Design the hinged side skirt that keeps suction under a pool cleaner. It must follow the floor without marking a vinyl liner, and the owner should be able to see when it is worn out and change it by hand.

Datum: hinge axis, 16 mm above the floor, 2.5 mm out from an upright wall. Two hooks, 5 mm wide, stand at 24 mm either side of the middle. They have 4.9 mm of room inside, a throat of 3.4 mm, and reach 5.2 mm out from the axis. A shelf, 72 mm long, lies 2.1 mm below the axis and reaches 17.5 mm out, sloping down by 0.7°. Pegs at ±41 mm, 2.1 mm above the axis, hold the corners down.

The skirt should reach about 55 mm out and cover 110 mm of length. A ring hangs 26 mm above the floor, from 47 mm out at the middle and from 33 mm at the skirt's front end. Near the middle a screw tower on it, 20 mm wide, comes in to 27.5 mm. As the machine walks, the hinge sinks by up to 5 mm, and the ring with it.

Chlorine, sun and sand. Two a machine, 100,000 a year.

The liner and the snap-on hinge both ask for a soft, hard-wearing material: TPU, moulded in one piece. The same wing fits either side, because it is symmetrical.

Its hinge is a bar 4.2 mm thick and 72 mm long. It squeezes through the hooks' 3.4 mm throats by hand and turns freely inside. Slots 5.8 mm wide let the hooks through.

A 3 mm plate rests on the shelf. Round it a sloping skirt about 3 mm thick reaches 55.5 mm out and 12.9 mm below the axis. The shelf's slope lowers the rim by another 0.7 mm, so it hangs about 2.5 mm above the floor. Once the hinge has sunk by 2.5 mm, the rim meets the floor and the wing begins to swing up.

Near the hinge swinging lifts nothing, and the skirt's corners would carry the machine. So its edge rises by 3.4 mm at the hinge, running out to nothing 55 mm away, just inside the rim. If it ran out 32 mm away, then with the hinge 5 mm down the sides would touch the floor there and hold the outer rim 1.3 mm off it. This way the rim touches, and the edge at the hinge clears the floor by 1.6 mm.

A raised line, 20 mm long and 1.5 mm above the rim, shows how far the skirt may wear. The rim hangs 2.5 mm up and sinks by 5 mm, so on a flat floor it wears by 2.5 mm at most, and would stop 1 mm short of a line 3.5 mm up. At 1.5 mm the line lies just above the skirt's upright edge. It stands 0.5 mm out from that edge, so that the owner can tell them apart, and the mould parts along its underside.

CAD program (build123d, mm):

```python
"""Wing. Its origin is the middle of the bar that lies in the hooks."""

import math
from build123d import *

DRAFT = 0.7
WALL, THIN_WALL = 3, 2.4
PIVOT_Z = 27
POD_X = 53.6
POD_WIDTH = 26
WING_Y = -5
WING_HOOK_Y = 24
WING_BAR_D = 4.2
WING_BAR_OUT = 2.5
SHELF_TOP = -13
SHELF_HALF = 36
HOOK_WIDTH = 5
WING_WALL, WING_RIM_Z, WING_HALF, WING_REACH, WING_BEVEL = 3, 2.5, 56, 55.5, 36
WING_RELIEF, WEAR_LINE = (55, 3.4), (20, 1.5, 0.9, 0.5)  # length and height of the cut that lifts the inner corners; length, level and height of the line, and how far it stands out


def tan(degrees):
    return math.tan(math.radians(degrees))


def lean(height, draft=DRAFT):
    return abs(height) * tan(draft)


SIDES = (1, -1)
POD_OUTER_X = POD_X + POD_WIDTH + THIN_WALL
WING_AXIS = Vector(POD_OUTER_X + WING_BAR_OUT, WING_Y, PIVOT_Z + SHELF_TOP - lean(WING_BAR_OUT) + WING_BAR_D / 2)
WING_DROP = WING_AXIS.Z - WING_RIM_Z - lean(WING_REACH)


def oblong(x0, x1, y0, y1, corner=0):
    with BuildSketch() as sketch:
        with Locations(((x0 + x1) / 2, (y0 + y1) / 2)):
            Rectangle(abs(x1 - x0), abs(y1 - y0))
        if corner:
            fillet(sketch.vertices(), corner)
    return sketch.sketch


def figure(*points, corner=0, grow=0):
    with BuildSketch() as sketch:
        with BuildLine():
            Polyline(*points, close=True)
        make_face()
        if corner:
            fillet(sketch.vertices(), corner)
        if grow:
            offset(amount=grow, kind=Kind.INTERSECTION)
    return sketch.sketch


def drafted(sketch, z0, z1, mode=Mode.ADD, draft=DRAFT):
    """The sketch at z0, narrowing toward z1."""
    solid = extrude(sketch, amount=abs(z1 - z0), dir=(0, 0, 1), taper=draft, mode=Mode.PRIVATE)
    add(Pos(0, 0, z0) * (solid if z1 > z0 else solid.mirror(Plane.XY)), mode=mode)


def post(d, z0, z1, mode=Mode.ADD, draft=DRAFT):
    """A round of diameter d at z0, narrowing toward z1."""
    radii = (d / 2, d / 2 - lean(z1 - z0, draft))
    with Locations((0, 0, (z0 + z1) / 2)):
        if draft:
            Cone(*(radii if z1 > z0 else radii[::-1]), abs(z1 - z0), mode=mode)
        else:
            Cylinder(d / 2, abs(z1 - z0), mode=mode)


def wing_edge(inset):
    """A D: straight along the upright wall, with two round corners and a bowed rim."""
    with BuildSketch() as sketch:
        with Locations((WING_REACH - 120, 0)):
            Circle(120)
        add(oblong(-30, WING_REACH + 5, -WING_HALF, WING_HALF), mode=Mode.INTERSECT)
        fillet(sketch.vertices().group_by(Axis.X)[-1], 28)
        if inset:
            offset(amount=-inset, kind=Kind.INTERSECTION)
    return sketch.sketch


def wing_hollow():
    with BuildPart() as hollow:
        drafted(wing_edge(WING_WALL - 0.5), -WING_DROP, -WING_BAR_D / 2, draft=WING_BEVEL)
    return hollow.part


def wing_relief():
    """The skirt rises toward the hinge, so that its corners there stay off the floor."""
    with BuildPart() as relief:
        extrude(Plane.XZ * figure((0, -WING_DROP), (WING_RELIEF[0], -WING_DROP), (0, WING_RELIEF[1] - WING_DROP)), amount=WING_HALF + 5, both=True)
    return relief.part


def wing_slots(top=WING_WALL):  # for the hooks
    with BuildPart() as slots:
        with Locations(*((0, side * WING_HOOK_Y) for side in SIDES)):
            drafted(oblong(0, WING_BAR_D / 2 + WALL + 1.8, -HOOK_WIDTH / 2 - 0.4, HOOK_WIDTH / 2 + 0.4), top, -WING_BAR_D, draft=0)
    return slots.part


under, rim = -WING_BAR_D / 2, -WING_DROP
length, level, height, proud = WEAR_LINE
with BuildPart() as wear_line:
    drafted(Pos(proud, 0) * wing_edge(lean(level - 1.5, WING_BEVEL)), rim + level, rim + level + height, draft=0)
    drafted(oblong(0, WING_REACH + 5, -length / 2, length / 2), rim, 0, Mode.INTERSECT, draft=0)
with BuildPart() as wing:
    drafted(wing_edge(0), rim, rim + 1.5, draft=0)
    drafted(wing_edge(0), rim + 1.5, under + WING_WALL, draft=WING_BEVEL)
    add(wear_line.part)
    add(wing_hollow(), mode=Mode.SUBTRACT)
    add(wing_relief(), mode=Mode.SUBTRACT)
    drafted(oblong(-60, 0.2, -WING_HALF - 5, WING_HALF + 5), rim - 1, WING_WALL + 1, Mode.SUBTRACT, draft=0)
    add(wing_slots(), mode=Mode.SUBTRACT)
    with Locations(Rot(90, 0, 0)):  # hinge bar
        post(WING_BAR_D, -SHELF_HALF, SHELF_HALF, draft=0)

result = wing.part
```
